When a carriage runs away toward the motor, its bumper pushes on this block with 1 kN. The block sits inside the end of a U-shaped aluminium body and also carries the sliding end of the sealing strip. Take x inward from the body's end, y to the right as you look in at that end, z from the mounting face.

- Body: floor at z 7; walls 63 mm apart from z 21 to 45, 53 mm at the top. M5 screws come through them at x 10, z 25, where lands are milled to the 63 mm. The walls must not be drawn inward.
- Raceways run past the block, with fronts at y ±25 and their lips up to z 21.
- Belt: two upright runs, 15 mm wide, centred on z 33, outer faces 25.8 mm apart.
- Bumper holder: bears at x 17, y 23, z 34; press stud 8 × 7 mm.
- Strip clamp: two M6 at x 8.5, y ±18, seated at z 55.
- The drive block closes the end at x 0, but for a window 30 mm wide from z 22 to 44. Suction is drawn at x 38 and must reach its pulley chamber too.

600 a year, please.

The block has to take a 1 kN blow while a running belt passes through it. I mill it from 6061-T6, 17 mm thick, as an arch standing on the body's floor.

The opening is 30 mm wide and reaches z 42. That clears the belt by 2.1 mm a side and 1.5 mm above, and by 1 mm at the arch's rounded corners. The suction reaches the pulley chamber through it too. That it is open down to the floor hardly helps there, as the drive block's window begins at z 22.

The legs end at y ±22, 3 mm short of the raceways. Higher up the block widens to the walls. Its pads at the M5 screws are 62.98 mm wide, so the walls can move only 0.01 mm a side when the screws are tightened. Above the pads there is 0.3 mm of play.

The bumper holder's reamed 8 mm hole lies beside the arch, with 4 mm of metal between them. It is 7.5 mm deep, so the holder bears on its shoulder and not on its stud. The top, at z 55, carries the strip clamp's two M6 threads. They are 11 mm deep and drilled 14 mm, which leaves 1.2 mm of metal to the arch's rounded corners; the M6 × 12 screws reach only 10.3 mm into the block. For threads 13 mm deep, the tapping drills would run down beside the arch to z 39 and leave only 0.5 mm.

The part in OpenSCAD (millimetres):

```openscad
// Stop block. x = 0 is the body's end, but x runs outward here, so the block lies at negative x.

$fn = 96;
eps = 0.01;

PITCHES = [[5, 0.8], [6, 1]];
POINT = 0.3;  // a drill's point, in diameters
LEAD_IN = 0.5;  // the bumper holder's hole is this much deeper than its stud is long
EDGE_R = 0.5;
REAM_STOCK = 0.2;
REAM_RUN_OUT = 1;
LENGTH = 2400;
CAP_T = 11;
BLOCK_L = 78;
BASE_END = LENGTH - BLOCK_L;
FLOOR = 7;
WALL_Y = 31.5;
LEDGE_Z = 21;
PLUG_L = 17;
PLUG_PLAY = 0.3;
PLUG_Y = WALL_Y - PLUG_PLAY;
PLUG_FOOT_Y = 22;
PLUG_SHOULDER_Z = 44;
PLUG_R = 3.5;
PAD_Y = WALL_Y - 0.01;  // under the side screws the plugs are a push fit between milled lands of the walls
PAD_RAMP_Z = [30, 32];
PORT_Z = 25;
SIDE_SCREW_XS = [19.5, 2312];
SIDE_THREAD = 10;
STRIP_Z = 55;
STRIP_SEAT_Y = 26.5;
CLAMP_SCREW_Y = 18;
CLAMP_THREAD = 11;  // any deeper, and the tapping drills would run down close beside the arch
CLAMP_XS = [CAP_T + PLUG_L / 2, BASE_END - PLUG_L / 2];
BUMPER_AT = [23, 34];
HOLDER_STUD_D = 8;
HOLDER_STUD_L = 7;
BELT_WINDOW_W = 30;
ARCH_TOP = 42;
BOTH = [-1, 1];

function core_d(d) = d - lookup(d, PITCHES);

function core_depth(d, thread) = thread + 3 * lookup(d, PITCHES);

// A blind hole up along z, with the pilot drill's run-out and point beyond it.
module stepped(d, depth, pilot, floor) {
    rotate_extrude()
        polygon([[0, -eps], [d / 2, -eps], [d / 2, depth], [pilot / 2, depth],
                 [pilot / 2, floor], [0, floor + POINT * pilot]]);
}

module tapped(d, depth) {
    stepped(d, depth, core_d(d), core_depth(d, depth));
}

module reamed(d, depth) {
    stepped(d, depth, d - REAM_STOCK, depth + REAM_RUN_OUT);
}

// The corners, completed about u = 0.
function symmetric(corners) = concat(corners, [
    for (i = [len(corners) - 1 : -1 : 0])
        let (c = corners[i])
        len(c) == 3 ? [-c[0], c[1], c[2]] : [-c[0], c[1]]
]);

function corner_point(c) = [c[0], c[1]];

function toward(a, b) = (b - a) / norm(b - a);

// The arc that rounds a square corner p between its neighbours.
function arc(before, p, after, r) =
    let (u = toward(p, before), v = toward(p, after), steps = $fn / 4)
    [for (i = [0 : steps])
        let (a = 90 * i / steps)
        p + r * (u + v) - r * (v * cos(a) + u * sin(a))];

// A face through corners [u, v] or [u, v, radius]; the rounded ones are square.
module outline(corners) {
    n = len(corners);
    polygon([
        for (i = [0 : n - 1])
            let (c = corners[i], p = corner_point(c))
            each len(c) == 3
                ? arc(corner_point(corners[(i + n - 1) % n]), p,
                      corner_point(corners[(i + 1) % n]), c[2])
                : [p]
    ]);
}

// What fills the base's end and carries the strip; the side screws clamp the walls to its pads.
function plug_corners() =
    let (ledge = LEDGE_Z + PLUG_PLAY, top = STRIP_SEAT_Y - PLUG_PLAY)
    symmetric([
        [PLUG_FOOT_Y, FLOOR, EDGE_R],
        [PLUG_FOOT_Y, ledge, PLUG_R],
        [PAD_Y, ledge],
        [PAD_Y, PAD_RAMP_Z[0]],
        [PLUG_Y, PAD_RAMP_Z[1]],
        [PLUG_Y, PLUG_SHOULDER_Z, EDGE_R],
        [top, PLUG_SHOULDER_Z, PLUG_R],
        [top, STRIP_Z, EDGE_R]
    ]);

// The plug, with an arch over both belt runs.
function stop_corners() = concat(
    plug_corners(),
    symmetric([[-BELT_WINDOW_W / 2, FLOOR], [-BELT_WINDOW_W / 2, ARCH_TOP, PLUG_R]])
);

module block() {
    difference() {
        translate([-PLUG_L, 0, 0])
            rotate([90, 0, 90])
                linear_extrude(PLUG_L)
                    outline(stop_corners());

        translate([-PLUG_L, BUMPER_AT[0], BUMPER_AT[1]])
            rotate([0, 90, 0])
                reamed(HOLDER_STUD_D, HOLDER_STUD_L + LEAD_IN);

        for (s = BOTH) {
            translate([CLAMP_XS[1] - BASE_END, s * CLAMP_SCREW_Y, STRIP_Z])
                rotate([180, 0, 0])
                    tapped(6, CLAMP_THREAD);

            translate([SIDE_SCREW_XS[1] - BASE_END, s * PAD_Y, PORT_Z])
                rotate([s * 90, 0, 0])
                    tapped(5, SIDE_THREAD);
        }
    }
}

block();
```
